A toy car's solar panel sits in this part, which a child snaps on a ball and aims at the sun. Datum: the ball's centre.

- Ball: 6 mm. Its stem is 2.6 mm thick at the ball and 3.1 mm from 3.7 mm below. Relative to the tray the stem must swing 32° to each side, 17° forward and 59° rearward.
- Under the tray, measured along the stem from the ball's centre: the cap that carries the ball, 5.5 mm down and 7.8 mm wide, which slopes off at 45° from 1.2 mm behind the ball and ends 4.6 mm behind it; and from 7.7 mm ahead the motor's clasp, 4.7 mm down, flat for 9.8 mm across and sloping off at 45° to each side. The tray must clear both over that swing.
- Panel: 33.6 mm long, 35.2 wide, 2.3 thick, flat below, held by two adhesive pads of 7 × 8 × 1 mm.
- Two 1.3 mm leads start under the panel, 14 mm behind its front edge and 2.2 mm either side of the middle, and leave at the rear. A tug must not reach their solder.
- An elastic strap leaves at the rear, 16 mm wide. Its head, 34.8 × 3.6 × 1.8 mm, must be held under the panel.
- The strap turns the tray back with up to 7 N mm; it must stay where it's set.
- It snaps on and pulls off by hand. Keep within 42 × 42 mm.
- 100,000 a year.

The socket is the hard part: it must snap on by hand, yet hold 7 N mm. Two spring jaws, about 1.4 mm thick, are moulded 0.22 mm too close and so always press on the ball. A relief in each cup leaves two lands to bear, away from the axis of the fore and aft lean, where friction has a lever. I estimate 12 N mm when new. ABS will relax, so this needs testing.

The jaws' lips reach under the ball, which would be undercut in a mould. Windows in the floor above them let two blades of the core form the cups, without slides. A keel stops the ball from above, and the rear wall has an arch for the stem's swing.

The tray is 37.5 mm long and 37.6 wide with 0.95 mm walls. Two rear lips, 1.6 mm thick, catch the strap's head. Under it a rib has two 1.1 mm slots that grip the 1.3 mm leads.

CAD program (FreeCAD, mm):

```python
"""Tray."""

import math

import FreeCAD as App
import Part
from FreeCAD import Vector

DRAFT, LEAD_IN = 1, 0.3
LEAD_D = 1.3
BALL_D = 6
TRAY_FRONT, TRAY_REAR, TRAY_HALF, TRAY_R = -26.3, 11.2, 18.8, 0.9
TRAY_WALL, LIP_T = 0.95, 1.6
UNDER_FRONT, UNDER_REAR, STEP_FROM, STEP_TO = 5.7, 4.3, -7.5, 1.3
RIM_FRONT, RIM_KINK, PANEL_SLOPE = 7.7, -19, 5
STRAP_NOTCH, LEAD_NOTCH = 8.2, 3.8
WINDOW = (-13.8, STEP_FROM - 0.5, 5)  # from, to, half width
SIDE_SLOT = (-22, STEP_FROM - 0.5, 16.5, 1.3)  # from, to, place, width
SOCKET_FRONT, SOCKET_REAR, SOCKET_HALF, SOCKET_END = -3.6, 4.2, 4.4, -2.3
CUP_D, JAW_PRELOAD = BALL_D - 0.06, 0.22  # each jaw is drawn as moulded, so much closer than it sits, and presses with 7 N
RELIEF_D, RELIEF_DEPTH = 5, 0.15  # a smaller hollow in each cup: the ball bears on two lands, well off the axis that the panel leans about
JAW_T, JAW_GAP, JAW_FACE, JAW_TOP = 1.4, 0.9, 1.95, -0.1
JAW_MOUTH = [(3.6, SOCKET_END), (2.5, -1.5), (JAW_FACE, -0.95)]  # lead-in, and a lip that reaches 0.3 under the ball as it sits
JAW_WINDOW_IN, JAW_WINDOW_R, JAW_FLARE = 1.5, 0.7, 0.4
KEEL_T, KEEL_FOOT = 1, 2  # the lands press the ball up into its hollow
SLIT_W, SLIT_TOP, GUSSET_T, GUSSET_REACH = 3.3, 1.4, 1, 10.5
JAW_REAR = SOCKET_REAR - GUSSET_T - JAW_GAP
HEAD_RIBS = (6.5, 14)  # carry the strap's head
GRIP_X, GRIP_SLOT = 7.2, LEAD_D - 0.2  # a slotted rib grips the leads, and the strap's head shuts its slots
PANEL_AT = (-25.1, 6.9)  # in the tray
SOLDER_Y = 2.2
PAD_L = 7
PAD_W = 8
PAD_T = 1
PAD_X = 14
PAD_Y = 10.5
STRAP_T = 1.8
STRAP_TOP = 9.3
HEAD_L = 3.6
PANEL_IN_TRAY = App.Placement(Vector(PANEL_AT[0], 0, PANEL_AT[1]), App.Rotation(Vector(0, 1, 0), -PANEL_SLOPE))


def outline(corners, z=0.0):
    """A face through (x, y) or (x, y, corner radius)."""
    points = [Vector(c[0], c[1], z) for c in corners]
    bends = []
    for i, point in enumerate(points):
        radius = corners[i][2] if len(corners[i]) > 2 else 0
        if not radius:
            bends.append([point])
            continue
        back = (points[i - 1] - point).normalize()
        ahead = (points[(i + 1) % len(points)] - point).normalize()
        half = back.getAngle(ahead) / 2
        reach = radius / math.tan(half)
        middle = point + (back + ahead).normalize() * (radius / math.sin(half) - radius)
        bends.append([point + back * reach, middle, point + ahead * reach])
    edges = []
    for i, bend in enumerate(bends):
        edges.append(Part.LineSegment(bends[i - 1][-1], bend[0]).toShape())
        if len(bend) == 3:
            edges.append(Part.Arc(*bend).toShape())
    return Part.Face(Part.Wire(edges))


def mirrored(half):
    """A whole outline from the half that has x >= 0."""
    return [*half, *[(-x, *rest) for x, *rest in reversed(half) if x]]


def rectangle(x, y, length, width, radius=0):
    """Corners of a rectangle that starts at x and is centred on y."""
    return [(x, y - width / 2, radius), (x + length, y - width / 2, radius), (x + length, y + width / 2, radius), (x, y + width / 2, radius)]


def drafted(x, y, length, width, z, height, draft, radius=0):
    """A block on a rectangle at z, that widens by the draft angle over its height."""
    grow = abs(height) * math.tan(math.radians(draft))
    near = outline(rectangle(x, y, length, width, radius), z)
    far = outline(rectangle(x - grow, y, length + 2 * grow, width + 2 * grow, radius + grow if radius else 0), z + height)
    return Part.makeLoft([near.OuterWire, far.OuterWire], True, True)


def across(corners, half):
    """An outline in (x, z), extruded by half to each side."""
    return outline(corners, -half).extrude(Vector(0, 0, 2 * half)).rotated(Vector(), Vector(1, 0, 0), 90)


def along(corners, x, length):
    """An outline in (y, z), extruded towards the rear from x."""
    return outline(corners, x).extrude(Vector(0, 0, length)).rotated(Vector(), Vector(1, 1, 1), 120)


def underside(lift=0.0):
    return [(TRAY_FRONT - 1, UNDER_FRONT + lift), (STEP_FROM, UNDER_FRONT + lift), (STEP_TO, UNDER_REAR + lift), (TRAY_REAR + 1, UNDER_REAR + lift)]


LIP_X = TRAY_REAR - LIP_T
TRAY_TOP = RIM_FRONT + (LIP_X - RIM_KINK) * math.tan(math.radians(PANEL_SLOPE))
JAW_BACK, JAW_ROOT = SOCKET_HALF + 0.1 - JAW_T, UNDER_FRONT + 0.4
RIM_LINE = [(TRAY_FRONT - 1, RIM_FRONT), (RIM_KINK, RIM_FRONT), (LIP_X, TRAY_TOP), (TRAY_REAR + 1, TRAY_TOP)]


def tray_hull():
    """The tray's outside, before it is hollowed."""
    hull = drafted(TRAY_FRONT - 0.05, 0, TRAY_REAR - TRAY_FRONT + 0.1, 2 * TRAY_HALF + 0.1, TRAY_TOP, -TRAY_TOP, -DRAFT * 0.6, TRAY_R)
    return hull.common(across([*underside(), *reversed(RIM_LINE)], TRAY_HALF + 1))


def jaw_windows():
    """The two openings in the floor above the jaws' lips."""
    windows = []
    for side in (1, -1):
        corners = rectangle(SOCKET_FRONT - JAW_WINDOW_R, side * (JAW_WINDOW_IN + JAW_BACK) / 2, JAW_REAR - SOCKET_FRONT + 2 * JAW_WINDOW_R, JAW_BACK - JAW_WINDOW_IN, JAW_WINDOW_R)
        windows.append(outline(corners, UNDER_REAR).extrude(Vector(0, 0, UNDER_FRONT + TRAY_WALL - UNDER_REAR)))
    return windows


floor, head = UNDER_REAR + TRAY_WALL, STRAP_TOP - STRAP_T
tray = tray_hull()

# pocket for the panel
pocket = drafted(TRAY_FRONT + TRAY_WALL, 0, LIP_X - TRAY_FRONT - TRAY_WALL, 2 * (TRAY_HALF - TRAY_WALL - 0.05), floor, TRAY_TOP, DRAFT * 0.6)
pocket = pocket.common(across([*underside(TRAY_WALL), (TRAY_REAR + 1, TRAY_TOP + 1), (TRAY_FRONT - 1, TRAY_TOP + 1)], TRAY_HALF))
# seats for the foam pads, and ribs under the strap's head
for y in (PAD_Y, -PAD_Y):
    seat = drafted(PAD_X - (PAD_L + 0.4) / 2, y, PAD_L + 0.4, PAD_W + 0.4, -PAD_T, -1.5, 2 * PANEL_SLOPE)
    pocket = pocket.cut(seat.transformed(PANEL_IN_TRAY.toMatrix()))
for y in HEAD_RIBS:
    for side in (1, -1):
        pocket = pocket.cut(drafted(LIP_X - HEAD_L, side * y, HEAD_L + 0.5, TRAY_WALL, head, floor - head, DRAFT))
tray = tray.cut(pocket)

# notch between the rear lips: wide for the strap, narrow under it for the leads
notch = mirrored([(LEAD_NOTCH, floor), (LEAD_NOTCH + 0.1, head), (STRAP_NOTCH, head), (STRAP_NOTCH + 0.1, TRAY_TOP, 0.7), (STRAP_NOTCH + 2, TRAY_TOP), (STRAP_NOTCH + 2, TRAY_TOP + 1)])
tray = tray.cut(along(notch, LIP_X - 0.01, LIP_T + 1))

# window and side slots in the floor
tray = tray.cut(drafted(WINDOW[0], 0, WINDOW[1] - WINDOW[0], 2 * WINDOW[2], UNDER_FRONT, 2 * TRAY_WALL, DRAFT))
for side in (1, -1):
    tray = tray.cut(drafted(SIDE_SLOT[0], side * SIDE_SLOT[2], SIDE_SLOT[1] - SIDE_SLOT[0], SIDE_SLOT[3], UNDER_FRONT, 2 * TRAY_WALL, DRAFT))

# the socket's rear wall, with an arch for the stalk and two gussets on each side
wall = drafted(SOCKET_REAR - GUSSET_T, 0, GUSSET_T, 2 * SOCKET_HALF, SOCKET_END, floor - SOCKET_END, DRAFT * 0.6)
for side in (1, -1):
    sections = []
    for z, rear, out, grow in ((SOCKET_END + 0.1, SOCKET_REAR + 0.1, SOCKET_HALF + 0.1, 0), (UNDER_REAR, TRAY_REAR - 0.1, GUSSET_REACH, 0.1)):
        x0, x1, y0, y1 = SOCKET_REAR - GUSSET_T - grow, SOCKET_REAR - 0.1 + grow, SOCKET_HALF - GUSSET_T - grow, SOCKET_HALF - 0.1 + grow
        corners = [(x, side * y) for x, y in ((x0, y0), (rear, y0), (rear, y1), (x1, y1), (x1, out), (x0, out))]
        sections.append(outline(corners, z).OuterWire)
    wall = wall.fuse(Part.makeLoft(sections, True, True))
arch = mirrored([(SOCKET_HALF - GUSSET_T - 0.1, SOCKET_END), (SLIT_W / 2 + 0.1, JAW_MOUTH[1][1]), (SLIT_W / 2, SLIT_TOP, SLIT_W / 2 - 0.2)])
wall = wall.cut(along(arch, 0, SOCKET_REAR + 1))
tray = tray.fuse(wall).removeSplitter()

# two spring jaws, each with a cupped lip under a window in the floor, and a keel over the ball
for window in jaw_windows():
    tray = tray.cut(window)
sections = []
for z, grow in ((SOCKET_END, -0.06), (UNDER_REAR - 2 * JAW_FLARE, 0), (UNDER_REAR, JAW_FLARE), (JAW_ROOT, JAW_FLARE + 0.02)):
    corners = rectangle(SOCKET_FRONT - grow, 0, JAW_REAR - SOCKET_FRONT + 2 * grow, 2 * (SOCKET_HALF + 0.1 + grow))
    sections.append(outline(corners, z).OuterWire)
jaws = Part.makeLoft(sections, True, True)
mouth = mirrored([*JAW_MOUTH, (JAW_FACE, JAW_TOP), (JAW_BACK - 0.05, JAW_TOP), (JAW_BACK, JAW_ROOT)])
jaws = jaws.cut(along(mouth, -SOCKET_REAR - 1, 2 * (SOCKET_REAR + 1)))
for side in (1, -1):
    for radius, lift in ((CUP_D / 2, 0), (RELIEF_D / 2, (CUP_D - RELIEF_D) / 2 + RELIEF_DEPTH)):
        cup = Part.makeSphere(radius, Vector(0, 0, lift), Vector(0, 0, 1), 0, 90, 360)
        cup = cup.rotated(Vector(), Vector(1, 0, 0), -side * 90).translated(Vector(0, -side * JAW_PRELOAD, 0))
        jaws = jaws.cut(cup)
tray = tray.fuse(jaws).removeSplitter()

keel = drafted(SOCKET_FRONT, 0, SOCKET_REAR - GUSSET_T / 2 - SOCKET_FRONT, KEEL_T, KEEL_FOOT, floor - KEEL_FOOT, DRAFT * 0.6)
keel = keel.cut(Part.makeSphere(BALL_D / 2).rotated(Vector(), Vector(1, 0, 0), 90))
tray = tray.fuse(keel).removeSplitter()

# grip for the leads
grip = drafted(GRIP_X - TRAY_WALL / 2, 0, TRAY_WALL, 2 * (SOLDER_Y + LEAD_D + 0.5), head, floor - head, DRAFT)
slot = along(mirrored([(GRIP_SLOT / 2, floor + 0.4, 0.4), (GRIP_SLOT / 2, head - LEAD_IN), (GRIP_SLOT / 2 + LEAD_IN, head)]), 0, TRAY_REAR)
for y in (SOLDER_Y, -SOLDER_Y):
    grip = grip.cut(slot.translated(Vector(0, y, 0)))
tray = tray.fuse(grip).removeSplitter()

result = tray
Part.show(result)
```
